Design the contact that takes 125 A continuously from a vertical round bus bar, 15.9 mm in diameter, into a stranded lead of 70 mm². The bar's centre is 46 mm behind the contact's flat seat. The contact sits in an insulating pocket 34.2 mm wide and 28 mm long along the bar, and must be free to move 2 mm each way sideways and 2 mm in all lengthwise. The pocket's end walls lie 14 to 18 mm from its middle, with ledges 2.2 mm above the seat to stop the contact from pulling out. At the upper end a gap 17.2 mm wide is left open for the lead. Each side should press on the bar with at least 40 N, and the unit is unplugged only now and then. 9,000 a year.

The contact has to conduct and stay springy when warm, so I make it in one piece from hard CuCr1Zr strip, 1.9 mm thick. It is blanked with the arms along the grain, formed and silver plated.

It is a U, 30 mm wide at the root. The arms lean in 10 degrees to a 12.8 mm throat, then flare 20 degrees to guide the bar in. The bar spreads each arm 1.5 mm, for an estimated 55 N, to be measured. The arms taper from 26 to 16 mm, which evens out the bending stress.

Tabs at both ends lie under the ledges. The upper one widens to 28 mm, because the lead's opening leaves ledges only at its sides; 3.4 mm still overlap with the contact fully to one side. The neck before it is 20 mm wide: 38 mm² at 3.3 A/mm².

The part in OpenSCAD (millimetres):

```openscad
// Jaw.

$fn = 96;

GA14 = 1.9;
JAW_W = 30;
JAW_ROOT = 26;
JAW_TIP = 16;
JAW_ARM = 47;
JAW_LEAN = 10;
JAW_R = 3;
THROAT_R = 16;
JAW_FLARE = 20;
JAW_MOUTH = 12;
JAW_NECK = 20;
JAW_TAB_W = 28;
JAW_TAB = 27;
JAW_TAIL = 21;
eps = 0.01;

function polar(radius, angle) = radius * [cos(angle), sin(angle)];

function heading(a, b) = atan2(b.y - a.y, b.x - a.x);

// Line at distance d to the left of a path whose corners are rounded to radii
function flank(points, radii, d, steps = 24) =
    let (n = len(points) - 1)
    [
        points[0] + polar(d, heading(points[0], points[1]) + 90),
        for (i = [1 : n - 1])
            let (
                start = heading(points[i - 1], points[i]),
                turn = heading(points[i], points[i + 1]) - start,
                s = sign(turn),
                r = radii[i - 1],
                centre = points[i] + polar(s * r / cos(turn / 2), start + turn / 2 + 90)
            )
            for (k = [0 : steps])
                centre + polar(r - s * d, start - s * 90 + turn * k / steps),
        points[n] + polar(d, heading(points[n - 1], points[n]) + 90)
    ];

// Section of bent sheet about its middle line, with a list of inner radii.
module folded(points, t, radii) {
    middle = [for (r = radii) r + t / 2];
    right = flank(points, middle, -t / 2);
    left = flank(points, middle, t / 2);
    polygon(concat(right, [for (i = [len(left) - 1 : -1 : 0]) left[i]]));
}

// Rectangle between two corners.
module patch(x0, y0, x1, y1) {
    translate([x0, y0]) square([x1 - x0, y1 - y0]);
}

// U with tapered arms and flared tips, at rest; the bar spreads it.
module sprung_arms(width, mouth) {
    t = GA14;
    root = JAW_ROOT / 2;
    corner = [width / 2, t / 2];
    throat = corner + polar(JAW_ARM, 90 + JAW_LEAN);
    tip = throat + polar(mouth, 90 - JAW_FLARE);
    half = [[root, -1], [root, 12], [JAW_TIP / 2, JAW_ARM - 6], [JAW_TIP / 2, tip.y + t]];

    intersection() {
        rotate([90, 0, 0])
            linear_extrude(2 * (root + eps), center = true)
                folded(
                    concat([for (p = [tip, throat, corner]) [-p.x, p.y]], [corner, throat, tip]),
                    t,
                    [THROAT_R, JAW_R, JAW_R, THROAT_R]
                );
        rotate([90, 0, 90])
            linear_extrude(2 * width, center = true)
                polygon(concat(half, [for (i = [len(half) - 1 : -1 : 0]) [-half[i].x, half[i].y]]));
    }
}

// Z = 0 is the flat seat, +Z points back to the bar and +Y is up.
// Its tabs lie under the pocket's ledges; the wide one takes the lead. The throat has a film of contact grease
module jaw() {
    union() {
        sprung_arms(JAW_W, JAW_MOUTH);
        linear_extrude(GA14)
            for (tab = [[JAW_NECK, -JAW_TAIL], [JAW_TAB_W, JAW_ROOT / 2 + 2]])
                patch(-tab[0] / 2, tab[1], tab[0] / 2, JAW_TAB);
    }
}

jaw();
```
